The rotating shell of a drone's outrunner motor carries the magnets outside a fixed stator and drives the propeller from its top. Heights are from the motor's mounting face.

- Magnet ring: 93 mm outside diameter, from 12 to 32 mm, bonded in, running 0.5 mm clear of an 83 mm stator.
- Fixed base below: 98 mm in diameter, its top at 9 mm.
- Shaft: 12 mm, pressed in, with a 16 mm head that bears on the bell's top. A spacer supports the bell from below at 34.5 mm.
- A flat cover, 0.8 mm thick, lies on top, and the propeller's hub on that at 40 mm. Four M3 screws on an 18 by 25 mm rectangle pass through both, reaching 4.7 mm below the cover.
- Torque 6 N·m at peak; up to 4,800 rpm.
- Must pull cooling air up through the stator, and allow balancing.
- 1,200 a year.

Everything here must run true to the shaft, so I turn the magnet seat and the shaft bore in 6061 and mill the openings afterwards.

The wall round the magnets is 1.5 mm, giving 96 mm outside. The ring pushes up against a shoulder at 32 mm. The shaft bore is 11.98 mm for the press fit.

The roof lies between 34.5 and 39.2 mm, and I make it a fan. Eight spokes, 3.5 mm wide, stand between openings from 20 to 43 mm radius. Under the cover they act as vanes, drawing air up through the stator and throwing it out through slots 3 mm high at the rim.

The spokes also carry the torque. At 43 mm radius 6 N·m is 140 N, or 17.4 N each. Taken as a plain cantilever 23 mm long, a spoke sees about 42 MPa, which 6061 carries easily. The corners are rounded to 4.5 mm.

The solid centre takes the four M3 threads through its full 4.7 mm. A ledge above the magnets holds balancing putty.

The part in FreeCAD (millimetres):

```python
"""Motor bell. Draws air up through the base's windows and the stator, and throws it out under the cover's rim. Balancing putty goes on the ledge over the magnets."""

import math
import FreeCAD as App
import Part
from FreeCAD import Vector

SHAFT_D = 12
BELL_D, BELL_BORE, BELL_Z, BELL_ROOF, BELL_TOP, RING_Z = 96, 93, 10, 34.5, 40, (12, 32)
VANES, VANE_T, FAN_R, FAN_FILLET, FAN_OUTLET_R, FAN_OUTLET_H, COVER_T = 8, 3.5, (20, 43), 4.5, 34, 3, 0.8  # the bell's spokes are a radial fan under its cover
VANE_TOP = BELL_TOP - COVER_T
HUB_SCREW = (9, 12.5)  # propeller face: 4 x M3 on a 31 mm circle


def four(x, y):
    return [(-x, -y), (x, -y), (x, y), (-x, y)]


def about_z(points):
    """A half section given as (radius, z), revolved about Z."""
    corners = [Vector(r, 0, z) for r, z in points]
    face = Part.Face(Part.makePolygon(corners + corners[:1]))
    return face.revolve(Vector(0, 0, 0), Vector(0, 0, 1), 360)


BELL_FIT = SHAFT_D - 0.02  # pressed on the shaft, and clamped under its head by the end screw
BELL_OUTSIDE = [(BELL_D / 2, VANE_TOP), (BELL_D / 2, BELL_Z)]
BELL_INSIDE = [(BELL_BORE / 2 + 0.4, BELL_Z), (BELL_BORE / 2, BELL_Z + 0.4), (BELL_BORE / 2, RING_Z[1]), (45, RING_Z[1]), (45, BELL_ROOF),
               (BELL_FIT / 2, BELL_ROOF), (BELL_FIT / 2, VANE_TOP - 0.5), (BELL_FIT / 2 + 0.5, VANE_TOP)]


def fan_passage(inner, outer, depth, corner=0):
    """Between two vanes and two radii, about +x, from the vanes' top down."""
    def ends(radius):
        angle = math.pi / VANES - math.asin(VANE_T / 2 / radius)
        x, y = radius * math.cos(angle), radius * math.sin(angle)
        return Vector(x, -y, VANE_TOP), Vector(x, y, VANE_TOP)

    a, b = ends(inner)
    c, d = ends(outer)
    wire = Part.Wire([
        Part.makeLine(a, c),
        Part.Arc(c, Vector(outer, 0, VANE_TOP), d).toShape(),
        Part.makeLine(d, b),
        Part.Arc(b, Vector(inner, 0, VANE_TOP), a).toShape(),
    ])
    passage = Part.Face(wire).extrude(Vector(0, 0, -depth))
    if corner:
        passage = passage.makeFillet(corner, [e for e in passage.Edges if e.BoundBox.ZLength > depth / 2])
    return passage


bell = about_z([*BELL_OUTSIDE, *BELL_INSIDE])
for passage in (fan_passage(*FAN_R, VANE_TOP - BELL_ROOF, FAN_FILLET), fan_passage(FAN_OUTLET_R, BELL_D / 2 + 1, FAN_OUTLET_H)):
    bell = bell.cut([passage.rotated(Vector(0, 0, 0), Vector(0, 0, 1), i * 360 / VANES) for i in range(VANES)]).removeSplitter()
bell = bell.cut([Part.makeCylinder(1.5, VANE_TOP - BELL_ROOF, Vector(x, y, BELL_ROOF)) for x, y in four(*HUB_SCREW)]).removeSplitter()

result = bell
Part.show(result)
```
